Six small lamps at the front of a battery module show charge, running and alarm. They sit on a circuit board behind the wall, and light pipes lead their light out. This part keeps each lamp's light to its own pipe and holds the pipes.

Seen from inside the case, with x = 0 at the part's middle and depth counted from the wall's inner face:
- Light pipes: x −70.5, −47, −23.5, 0, 47 and 70.5, all on one line. Each is 3 mm in diameter, narrows slightly beyond 3 mm depth and ends at 6.3. A head outside the wall stops it from slipping inward.
- Lamp board: its face lies at depth 8.
- Two welded posts carry the board at x ±58.75. Their flanges are 7.5 mm in diameter.
- Flame class V-0, as cells are close by.
- No outside load; rooms up to 35 °C.
- 4,500 pieces a year.

Light that strays sideways would make a dark lamp look lit, so each pipe gets its own opaque tube. Six tubes on one plate make a single piece to fit, and 4,500 a year pay for a simple mould. Black PC-ABS comes in V-0 grades.

The plate is 154 × 14 × 1.5 mm and lies against the wall. The tubes rise to 6.5 mm, 0.2 beyond the ends of the pipes, and leave 1.5 mm to the board for the lamps.

For the first 3 mm each bore is 3.2 mm wide, a close seat in which the pipe is glued. From there it widens to 3.5, which frees the core. The pipes' heads outside the wall then hold the hood, without screws.

The tubes are 6 mm thick at the root, with 1° of draft outside and a 0.5 mm root radius. Two 8.5 mm holes pass the posts' flanges with 0.5 mm all round, so the pipes alone decide where the hood sits.

The part in build123d (millimetres):

```python
"""Lamp hood."""

from build123d import *

WELD_POST_FLANGE = 7.5
DRAFT, ROOT_R = 1, 0.5  # of moulded ribs and tubes
LAMP_X = 17
LAMP_PITCH = 23.5
LAMP_XS = [LAMP_X + k * LAMP_PITCH for k in (-3, -2, 0, 1, 2, 3)]
PIPE_D = 3
PIPE_HOLE = 3.3
PIPE_SEAT = 3.2
PIPE_GRIP = 3
LAMP_POSTS = [(k * LAMP_PITCH, 0) for k in (-2.5, 2.5)]
LAMP_HOOD, HOOD_T, HOOD_H = (154, 14), 1.5, 6.5
FRAME_PLAY = 1
UPRIGHT = (Align.CENTER, Align.CENTER, Align.MIN)


def rounds(d, places):
    with BuildSketch() as sketch:
        with Locations(*places):
            Circle(d / 2)
    return sketch.sketch


def pierce(plane, *sketches, depth=3):
    """Cuts the sketches through the sheet that lies at this plane."""
    for sketch in sketches:
        extrude(plane * sketch, amount=depth, both=True, mode=Mode.SUBTRACT)


def blank(size, t, r, *holes):
    """A flat piece with round corners."""
    with BuildPart() as part:
        with BuildSketch():
            RectangleRounded(*size, r)
            for sketch in holes:
                add(sketch, mode=Mode.SUBTRACT)
        extrude(amount=t)
    return part.part


def roots(part, z):
    """The edges where ribs and tubes rise from the part's face at this height."""
    faces = [face for face in part.faces().filter_by(Plane.XY) if abs(face.center().Z - z) < 0.01]
    return [edge for wire in max(faces, key=lambda face: face.area).inner_wires() for edge in wire.edges()]


def hood(size, posts, lamps, *collars):
    """Lies inside the wall (z = 0), round its weld posts. A tube takes each light pipe and shades it from its neighbours"""
    with BuildPart() as part:
        add(blank(size, HOOD_T, 3))
        for section, height in (rounds(PIPE_D + 2 * HOOD_T, lamps), HOOD_H), *collars:
            extrude(Plane.XY.offset(HOOD_T) * section, amount=height - HOOD_T, taper=DRAFT)
        fillet(roots(part, HOOD_T), ROOT_R)
        pierce(Plane.XY, rounds(PIPE_SEAT, lamps), rounds(WELD_POST_FLANGE + FRAME_PLAY, posts), depth=PIPE_GRIP)
        with Locations(*[(x, y, PIPE_GRIP) for x, y in lamps]):
            Cone(PIPE_SEAT / 2, PIPE_HOLE / 2 + 0.1, HOOD_H - PIPE_GRIP, align=UPRIGHT, mode=Mode.SUBTRACT)
    return part.part


result = hood(LAMP_HOOD, LAMP_POSTS, [(LAMP_X - x, 0) for x in LAMP_XS])
```
